Inside a soft suction cup, a hard part clamps the cup's roof to a steel plate, backs its wall and stops the work. Depths run down from the plate's underside.
- Plate: central recess 34 mm across; blind hole 3 mm across and deep, 21.5 mm out at 0 degrees, for alignment.
- Stud head on the axis, down to 3 mm. Air and a 6 mm hex key must reach it.
- Six screws on a 43 mm circle, from 30 degrees: 3.5 mm shoulders; 5.5 mm heads seat at 5 mm and end at 6.5 mm.
- Cup: roof 2.5 mm thick with a 36 mm opening, and 3.1 mm holes in line with the screws and the blind hole, to be sealed all round and at each screw. Wall bore 54.2 mm at the roof, 54.4 mm at 8.9 mm, flaring below that. Lip at 16 mm.
- Work: flat, or curved to 160 mm radius. Allow 4 mm of lip travel. Limp sheet mustn't block air or touch screws; no metal on panels.
- Vacuum to -0.95 bar, pull 480 N. 5,000 yearly.

One moulding can do all these jobs, and acetal is stiff without being metal. The mould parts where the rim is widest.

The disc is 2 mm thick under the roof, which leaves 3 mm of room. A 1 mm bead round all the holes, and a pad at each screw, squeeze the roof to 2 mm, or 20 percent.

A 2 mm rim follows the cup's wall with 0.2 mm of clearance, so vacuum can't draw the wall in. Its foot is 11.5 mm down and stops flat work after 4.5 mm of travel. Six notches there let air under.

Six ribs carry limp sheet clear of the screw heads. They are dished to 160 mm radius, like the tightest work, and end 0.2 mm behind the rim's foot, so stiff panels rest on the rim. Air passes through an 8 mm port, which also takes the key, and six 7 mm holes.

A pilot in the recess centres the disc, and a 2.7 mm pin sets its angle.

The part in CadQuery (millimetres):

```python
"""Clamp disc. The screws' heads bear on z = 0; rim and ribs lie below it, and bead, pads, pilot and pin above."""

from math import isclose, radians, sqrt, tan
import cadquery as cq

DRAFT = 1
EDGE_BREAK = 0.3
CUP_H = 16
ROOF = 2.5
SKIRT_TRAVEL = 4.5  # until flat work lies on the disc's rim, at about -0.7 bar
WORK_R = 160  # smallest radius of the work; a cylinder that small is pressed on with 40 N
RECESS_D = 34  # lightens the plate and centres the clamp disc
PIN_HOLE_D = 3
SCREWS = 6
SCREW_CIRCLE_D = 43
FIRST_SCREW_ANGLE = 30
DISC_D = 53.8  # slides into the cup
DISC_H = 2  # also the rim's wall
DISC_RIM_R = 0.8
DISC_ROOT_R = 0.4
NOTCH_R, NOTCH_DEPTH = 5, 0.6  # air passes under the rim while the work lies on it
ROOF_SQUEEZE = 0.5  # under the bead and pads, once the screws' shoulders seat
BEAD_D, BEAD_W = 47, 1.2  # rings all the holes in the roof
PAD_D = 6.2  # seals round a screw
PILOT_H = 1.2  # in the plate's recess
PLAY = 0.3  # at the moulded pilot, pin and screw holes
PIN_H = 5  # clocks cup and plate
PIN_CHAMFER = 0.5
WEB = 1.2  # also the pilot's wall
PORT_D = 8  # passes the air and the stud's key
AIR_HOLE_D = 7
AIR_CIRCLE_D = 21
RIB_W = 1.2  # ribs carry limp work and keep it off the port
RIB_SINK = 0.2  # behind the rim's foot, so that stiff work bears on the rim alone
RIB_ROOT_R = 0.3  # also at the bead, pads and pin
RIB_FROM, RIB_TO = 5, 26
LEAD_IN_D, LEAD_IN_ANGLE = 4.2, 60  # for the screws' shoulders
SCREW_SHOULDER_D, SCREW_SHOULDER_L = 3.5, 5
DISC_Z = CUP_H - SCREW_SHOULDER_L
RIM_H = DISC_Z - SKIRT_TRAVEL
ROOF_ROOM = SCREW_SHOULDER_L - DISC_H
BEAD_H = ROOF_ROOM - ROOF + ROOF_SQUEEZE
PIN_AT = (SCREW_CIRCLE_D / 2, 0)
UNDERSIDE = cq.Plane(origin=(0, 0, 0), xDir=(1, 0, 0), normal=(0, 0, -1))


def slope(angle):
    return tan(radians(angle))


def corner(r, z):
    """Selects the corner of a half section that lies at radius r and height z."""
    return cq.selectors.NearestToPointSelector((r, z, 0))


def flats(body, z):
    """The level faces of a body at height z."""
    return body.faces("|Z").filter(lambda f: isclose(f.Center().z, z, abs_tol=1e-4))


rim, pilot, pin = DISC_D / 2, (RECESS_D - PLAY) / 2, (PIN_HOLE_D - PLAY) / 2
top, lean = SCREW_SHOULDER_L + PILOT_H, slope(DRAFT)
side, foot = rim + DISC_H * lean, rim + (DISC_H + RIM_H) * lean
pilot_root, pilot_tip = (pilot + ROOF_ROOM * lean, DISC_H), (pilot - PILOT_H * lean, top)
web_root = (pilot - WEB - (top - WEB) * lean, WEB)

section = (
    cq.Sketch()
    .polygon([(PORT_D / 2, 0), (side, 0), (rim, DISC_H), pilot_root, pilot_tip, (pilot - WEB, top), web_root,
              (PORT_D / 2, WEB), (PORT_D / 2, 0)])
    .vertices(corner(rim, DISC_H)).fillet(DISC_RIM_R).reset()
    .vertices(corner(*web_root)).fillet(DISC_ROOT_R).reset()
    .vertices(corner(*pilot_tip)).chamfer(EDGE_BREAK).reset()
)
disc = cq.Workplane("XZ").placeSketch(section).revolve(360, (0, 0, 0), (0, 1, 0))

# Sealing bead and pads; the roof bulges into the pockets between them
bead_mid = (BEAD_D + BEAD_W) / 2
lands = (
    cq.Sketch()
    .circle(BEAD_D / 2 + BEAD_W)
    .circle(BEAD_D / 2, mode="s")
    .parray(SCREW_CIRCLE_D / 2, 0, 360, SCREWS)
    .circle(PAD_D / 2)
    .reset()
    .clean()
    .vertices(cq.selectors.BoxSelector((-bead_mid, -bead_mid, -1), (bead_mid, bead_mid, 1)))
    .fillet(DISC_RIM_R)
    .reset()
)
seals = (
    cq.Workplane("XY", origin=(0, 0, DISC_H))
    .placeSketch(lands)
    .extrude(BEAD_H)
    .faces(">Z").edges().fillet(RIB_ROOT_R)
    .rotate((0, 0, 0), (0, 0, 1), FIRST_SCREW_ANGLE)
)
disc = disc.union(seals)
# All edges of the floors but the disc's own rim, which is the longest
disc = flats(disc, DISC_H).edges().sort(lambda e: e.Length())[:-1].fillet(RIB_ROOT_R)

# Clocking pin
clocking_pin = (
    cq.Workplane(obj=cq.Solid.makeCone(pin, pin - PIN_H * slope(DRAFT / 2), PIN_H))
    .faces(">Z").edges().chamfer(PIN_CHAMFER)
    .translate((*PIN_AT, DISC_H))
)
disc = (
    disc.union(clocking_pin)
    .edges(cq.selectors.NearestToPointSelector((*PIN_AT, DISC_H)))
    .fillet(RIB_ROOT_R)
)

# Support ribs between the screws, dished to clear the smallest ball
ribs = (
    cq.Workplane(UNDERSIDE)
    .polarArray((RIB_FROM + RIB_TO) / 2, 0, 360, SCREWS)
    .slot2D(RIB_TO - RIB_FROM, RIB_W)
    .extrude(RIM_H, taper=DRAFT)
)
disc = disc.union(ribs)
disc = flats(disc, 0).edges().filter(lambda e: e.Center().Length > RIB_FROM).fillet(RIB_ROOT_R)
ball = (
    cq.Workplane("XY")
    .sphere(WORK_R)
    .rotate((0, 0, 0), (0, 0, 1), FIRST_SCREW_ANGLE)
    .translate((0, 0, RIB_SINK - RIM_H - sqrt(WORK_R ** 2 - RIB_TO ** 2)))
)
disc = disc.cut(ball)

# Backing rim, with air notches in its foot
wall = (
    cq.Sketch()
    .polygon([(pilot, 0), (side - DISC_H, 0), (foot - DISC_H, -RIM_H), (foot, -RIM_H), (side, 0), (pilot, WEB),
              (pilot, 0)])
    .vertices("<Y").fillet(DISC_RIM_R).reset()
    .vertices(corner(side - DISC_H, 0)).fillet(DISC_ROOT_R).reset()
)
disc = disc.union(cq.Workplane("XZ").placeSketch(wall).revolve(360, (0, 0, 0), (0, 1, 0)))
notch = (
    cq.Workplane("YZ", origin=(-DISC_H, 0, NOTCH_DEPTH - NOTCH_R - RIM_H))
    .circle(NOTCH_R)
    .extrude(2 * DISC_H)
)
notches = (
    cq.Workplane("XY")
    .polarArray(RIB_TO, FIRST_SCREW_ANGLE, 360, SCREWS)
    .eachpoint(lambda loc: notch.val().moved(loc))
)
disc = disc.cut(notches)

# Air holes and screw holes
disc = (
    disc.copyWorkplane(cq.Workplane("XY", origin=(0, 0, top)))
    .polarArray(AIR_CIRCLE_D / 2, FIRST_SCREW_ANGLE, 360, SCREWS)
    .hole(AIR_HOLE_D)
)
disc = (
    disc.copyWorkplane(cq.Workplane(UNDERSIDE))
    .polarArray(SCREW_CIRCLE_D / 2, FIRST_SCREW_ANGLE, 360, SCREWS)
    .cskHole(SCREW_SHOULDER_D + PLAY, LEAD_IN_D, LEAD_IN_ANGLE, depth=top)
)

result = disc
```
